In a spring-closed holding brake, this plate is pushed 0.2 mm forward onto a friction disc of 88 mm diameter and pulled back by a ring magnet; 20,000 are needed a year. From the magnet's pole face forward there are 5.2 mm to the disc; the poles span 56 to 69 mm and 89 to 110 mm in diameter, six springs of 107 N push at a 49.5 mm radius, 15° either side of three 8 mm guide posts at 60, 180 and 300° on that radius, and a toothed hub of 55 mm turns inside. The posts take up to 57 N of side force each, three M4 screws with 7 mm heads must pass through the plate into 8 mm bores at 0, 120 and 240° on the same radius, and the surrounding bore is 120 mm.

The plate closes the magnet's circuit, so it has to be soft steel: S235, blanked from plate and ground on both faces, because its thickness sets part of the air gap.

Of the 5.2 mm available, 0.2 mm is stroke and 5 mm is plate. At the inner pole's edge the flux crosses 2π x 34.5 x 5 = 1,080 mm², close to the pole's own 1,190 mm² opposite the plate, so a much thinner plate would choke it.

It is 110 mm across, to cover the outer pole. The 57 mm bore clears the hub by 1 mm a side.

Six equal notches, 8.2 mm wide, are open to the rim. Three slide on the posts with 0.1 mm a side and carry the torque; three let the screws and their key through, with 0.6 mm a side round the 7 mm heads. They stop at a 45.4 mm radius, outside the disc's 44 mm, so the friction face stays whole.

CAD program (CadQuery, mm):

```python
"""Brake armature. z = 0 is its friction face; z runs back toward the magnet."""

import math
import cadquery as cq

ARMATURE_T = 5
PLATE_D = 110
ARMATURE_BORE = 57
BRAKE_SCREW_R = 49.5
MOUNT_ANGLES, SPACER_ANGLES = (0, 120, 240), (60, 180, 300)
NOTCH_W = 8.2


def polar(radius, degrees):
    return radius * math.cos(math.radians(degrees)), radius * math.sin(math.radians(degrees))


def notched_plate(angles):
    """The plate, with notches at these angles for the guide posts and the mounting screws."""
    plate = cq.Workplane("XY").circle(PLATE_D / 2).extrude(ARMATURE_T)
    for angle in angles:
        notch = (
            cq.Workplane("XY")
            .pushPoints([polar(BRAKE_SCREW_R + 5, angle)])
            .slot2D(10 + NOTCH_W, NOTCH_W, angle)
            .extrude(ARMATURE_T)
        )
        plate = plate.cut(notch)
    return (
        plate.edges("|Z")
        .filter(lambda e: abs(math.hypot(e.Center().x, e.Center().y) - PLATE_D / 2) < 0.01)
        .fillet(2.5)
    )


bore = cq.Workplane("XY").circle(ARMATURE_BORE / 2).extrude(ARMATURE_T)
armature = notched_plate(MOUNT_ANGLES + SPACER_ANGLES).cut(bore)

result = armature
```
